A hydraulic ram tilts the arm that carries our front axle. Please design the lever plate between them; two stand side by side on each arm, 80 plates a year.

Datum is the arm's pivot, with x to the rear and z up. A pivot boss of 56 diameter passes through the plate there. The arm is a rectangular tube ahead of the pivot. Its closed end face is at x = -45.5 and its top at z = 88.5. The ram's 20 mm pin is at x = -20, z = 150, and its eye runs between the two plates. Behind the eye the ram's barrel, 80 across and wider than the gap between plates, comes within 53 of the pin.

At peak the ram pushes forward with 62 kN, half on each plate. All of it is welded and painted, and works in mud.

The ram's push must reach both boss and tube, so the plate wraps the boss, climbs the tube's end face and runs forward along its top. One laser-cut profile in 9.53 S355 does this without folds.

The pin hole is 20.2. Bearing pressure is 31,000 / (20 × 9.53) = 163 MPa. The rear edge beside the pin is only 24 behind its centre, so the barrel never reaches the plate. Below, the edge sweeps out in an 80 radius to go round the boss, where at least 11.8 of metal remains.

The foot along the tube is 235 long. The push acts 61.5 above it and makes 1.9 kN m. With a 4 mm weld throat on both sides, bending and shear together give about 31 MPa even if boss and end face took none. The top edge slopes down to 8 at the front, so the stiffness fades out instead of ending in a step on the tube.

The model, in build123d:

```python
"""Level horn. It goes round the pivot's boss, up the tube's end plate and along its top.

It is drawn lying flat: X is to the rear, Y is the brief's z, and Z goes through the plate's thickness.
"""

from build123d import *

HEAVY = 9.53
TUBE_3X5 = (76.2, 127, 6.35)
Z = Vector(0, 0, 1)
UP = (Align.CENTER, Align.CENTER, Align.MIN)
TYRE_D = 584
AXLE_Z = TYRE_D / 2
RAIL_Z = 530
BOSS_D = 56
HORN = 150
LEVEL_ARM_Z, LEVEL_ARM_UNDER, LEVEL_ARM_START = RAIL_Z - HORN, 49.5, 55     # the pivot's height; the tube lies so far over the axle, and starts so far before the pivot
LEVEL_ARM_RISE = AXLE_Z + LEVEL_ARM_UNDER + TUBE_3X5[1] / 2 - LEVEL_ARM_Z       # its middle over the pivot
RAM_PIN_D = 20


def at(point, z=Z, x=None):
    """The place whose origin, Z and X are given."""
    return Plane(Vector(point), x_dir=x, z_dir=z).location


def outline(*corners, on=Plane.XY):
    """A sketch of a polygon; a corner (x, y, r) is rounded."""
    with BuildSketch(on) as sketch:
        Polygon(*[c[:2] for c in corners], align=None)
        for x, y, r in (c for c in corners if len(c) == 3):
            fillet(sketch.vertices().sort_by_distance((x, y, 0))[0], r)
    return sketch.sketch


def boss(diameter, length, *points, along=Z, mode=Mode.ADD):
    """Cylinders that start at the points."""
    with Locations(*[at(p, along) for p in points or [(0, 0, 0)]]):
        Cylinder(diameter / 2, length, align=UP, mode=mode)


def holes(diameter, depth, *points, along=Z):
    boss(diameter, depth, *points, along=along, mode=Mode.SUBTRACT)


top, end = LEVEL_ARM_RISE + TUBE_3X5[1] / 2, HEAVY - LEVEL_ARM_START
with BuildPart() as horn:
    extrude(outline((end, -40), (42, -40, 36), (42, 25, 40), (4, HORN - 50, 80), (4, HORN + 34, 24), (-280, top + 8), (-280, top), (end, top)), HEAVY)
    holes(BOSS_D + 0.3, HEAVY)
    holes(RAM_PIN_D + 0.2, HEAVY, (-20, HORN))

result = horn.part
```
